- Three tall rod antennas stand in a row across the stern deck of a small survey boat. This part supports the 4 mm plastic deck from below, against their bending.
- Datum: the middle antenna's axis. The others stand 118 mm to port and starboard.
- Each antenna has an M16 stud with two flats, 14 mm apart, facing port and starboard. The stud must not turn while its nut (24 mm across flats, 8 thick) is tightened from below.
- The stud's flats begin above the deck's underside. Its end is 16.7 mm below that face.
- A branch may pull 20 N at a tip 665 mm above the deck: about 13 N m for each antenna.
- The deck's underside is flat from 18.5 mm aft of the row to 30 mm ahead of it. Foam begins 144 mm to each side.
- Damp air inside the hull. 150 a year.

A nut alone would bear on the plastic only 12 mm from the stud's axis, and 13 N m would press over 1 kN into that edge. One plate under all three studs spreads the load and needs only one piece to handle.

It is cut from 6.35 mm aluminium 5052, which stands damp air. With the 8 mm nut it uses 14.4 mm of the 16.7 mm of stud.

The plate is 280 × 44 mm with R15 corners. It sits 5 mm forward of the studs' line: the aft edge is then 17 mm from the axis, on the flat. Centred, it would reach 22 mm and ride up on the deck's rounded shoulder.

The holes are 16.5 mm round with two flats 14.3 mm apart. They hold the studs against turning, so one fitter can tighten the nuts from below.

The part in build123d (millimetres):

```python
"""Rod doubler. Spreads the bending of the three rods over the deck."""

from build123d import *

STUD = 16
STUD_HOLE = 16.5
DOUBLER_T = 6.35
STUD_FLATS = 14
ROD_PITCH = 118


def keyhole():
    """The double-D hole for a stud with flats."""
    with BuildSketch() as sketch:
        Circle(STUD_HOLE / 2)
        Rectangle(2 * STUD, STUD_FLATS + 0.3, mode=Mode.INTERSECT)
    return sketch.face()


hole = keyhole()
with BuildPart() as doubler:
    with BuildSketch():
        with Locations((5, 0)):
            RectangleRounded(44, 2 * ROD_PITCH + 44, 15)
        with GridLocations(0, ROD_PITCH, 1, 3):
            add(hole, mode=Mode.SUBTRACT)
    extrude(amount=DOUBLER_T)

result = doubler.part
```
